- Carries the first-stage vanes of a two-stage vacuum pump and drives the second rotor and the oil pump at 1,450 rpm.
- Positions run along the shaft from the motor-side wall of the first chamber, positive away from the motor.
- Coupling hub: bore 19 mm, 6 mm key, -82 to -56.
- Shaft seal for 20 mm: -23.5 to -16.5.
- Plain bushes, bore 20: -14 to 0, 97 to 111 and 141 to 155.
- First chamber: 0 to 95, with 0.06 mm of end play. Its wall comes within 42 mm of the axis, where a 0.05 mm oil gap is wanted.
- Two opposite vanes, 7.9 thick and 30 high, moving 16 mm. Springs of 4.7 mm diameter push them apart at 22.5 and 72.5.
- Second rotor: bore 20, 6 mm key, centred at 126, with a like spring through its middle.
- Oil gear: bore 8, 2 mm key, 157 to 167.
- Loads: 12.5 N m at starting, 950 N of gas load across the first rotor.
- 3,000 a year.

Shaft and first rotor are one piece, so no joint can shift inside a 0.05 mm gap. Turned from 85 mm peeled bar, the part would waste more than half of 11 kg, so at 3,000 a year I forge it in 42CrMo4. It is then turned, slotted, nitrided for hard journals and slots, and ground.

The rotor is 83.9 mm in diameter and 94.94 long, which gives the gap and end play asked for. The 8 mm slots run out at both ends. Their floors lie 11 mm from the axis, 1 mm clear of the 19.97 mm journals, so the cutter passes without touching them. Three 5 mm cross holes let the vane springs through.

Diameters step down towards both ends, so everything slides on in order; a short cone at the drive end leads the seal lip up. That end carries the full torque: counting only a 15.5 mm core beside the keyway, 12.5 N m gives 17 MPa.

The model, in CadQuery:

```python
"""Rotor shaft. Here z = 0 lies 16 mm on the motor side of the first chamber's wall, so z is the brief's position plus 16."""

import cadquery as cq

MOTOR_FACE = -122
MOTOR_SHAFT = 19
MOTOR_SHAFT_L = 40
PLATE_T = 16
ROTOR_D = 84
SEAL_GAP = 0.05
END_PLAY = 0.06
JOURNAL = 20
SHAFT_D = JOURNAL - 0.03
LENGTH, BORE = {1: 95, 2: 30}, {1: 100, 2: 96}  # the stages sweep 360 and 83 cm3 a turn, clockwise as seen from the oil gear's end
STAGE_Z = {1: PLATE_T, 2: 2 * PLATE_T + LENGTH[1]}
END_Z = STAGE_Z[2] + LENGTH[2]
STAGE_MID = {n: STAGE_Z[n] + LENGTH[n] / 2 for n in BORE}
STACK = END_Z + PLATE_T
VANE_T = 8
VANE_H = {1: 30, 2: 25}
SPRING_HOLE = 5
SLOT_FLOOR = {n: ROTOR_D / 2 - VANE_H[n] - 1 for n in BORE}
VANE_SPRINGS = {1: (-25, 25), 2: (0,)}
GEAR_W = 10
GEAR_BORE = 8
HUB_L = 26
COUPLING_GAP = 16
FAN_HUB_Z = MOTOR_FACE + MOTOR_SHAFT_L
SHAFT_END = FAN_HUB_Z + COUPLING_GAP
KEYS = {6: (20, 3.5, 2.8), 2: (8, 1.2, 1)}  # DIN 6885 width: length, depth in the shaft, depth in the hub
KEY_SEATS = [(6, MOTOR_SHAFT, SHAFT_END + HUB_L / 2), (6, JOURNAL, STAGE_MID[2]), (2, GEAR_BORE, STACK + GEAR_W / 2 - 0.2)]


def turned(*profile):
    """A solid of revolution about z from (diameter, z) corners."""
    points = [(d / 2, z) for d, z in profile]
    return cq.Workplane("XZ").polyline(points).close().revolve(360, (0, 0, 0), (0, 1, 0))


def rotor_body(stage):
    length = LENGTH[stage] - END_PLAY
    slot_x = SLOT_FLOOR[stage] + ROTOR_D / 2
    return (
        cq.Workplane("XY", origin=(0, 0, STAGE_MID[stage] - length / 2))
        .circle(ROTOR_D / 2 - SEAL_GAP)
        .extrude(length)
        .faces(">Z")
        .workplane()
        .pushPoints([(-slot_x, 0), (slot_x, 0)])
        .rect(ROTOR_D, VANE_T)
        .cutThruAll()
    )


SHAFT_STEP, SHAFT_TIP = SHAFT_END + HUB_L, STACK + GEAR_W - 0.3
DRIVE_END = [(MOTOR_SHAFT - 2, SHAFT_END), (MOTOR_SHAFT - 0.02, SHAFT_END + 1), (MOTOR_SHAFT - 0.02, SHAFT_STEP), (SHAFT_D, SHAFT_STEP + 1.5)]
GEAR_END = [(GEAR_BORE - 0.02, SHAFT_TIP), (GEAR_BORE - 0.02, STACK - 2.5), (SHAFT_D - 1, STACK - 2.5), (SHAFT_D, STACK - 4)]
SPRINGS_Z = [STAGE_MID[n] + z for n in VANE_SPRINGS for z in VANE_SPRINGS[n]]


def make_key(width, d, z):
    length, depth, _ = KEYS[width]
    return (
        cq.Workplane("XZ", origin=(0, d / 2 - depth, z))
        .slot2D(length, width, 90)
        .extrude(-width)
    )


spring_holes = (
    cq.Workplane("YZ")
    .pushPoints([(0, z) for z in SPRINGS_Z])
    .circle(SPRING_HOLE / 2)
    .extrude(20, both=True)
)

shaft = (
    turned((0, SHAFT_END), *DRIVE_END, *GEAR_END[::-1], (0, SHAFT_TIP))
    .union(rotor_body(1))
    .cut(spring_holes)
)
for seat in KEY_SEATS:
    shaft = shaft.cut(make_key(*seat))

result = shaft
```
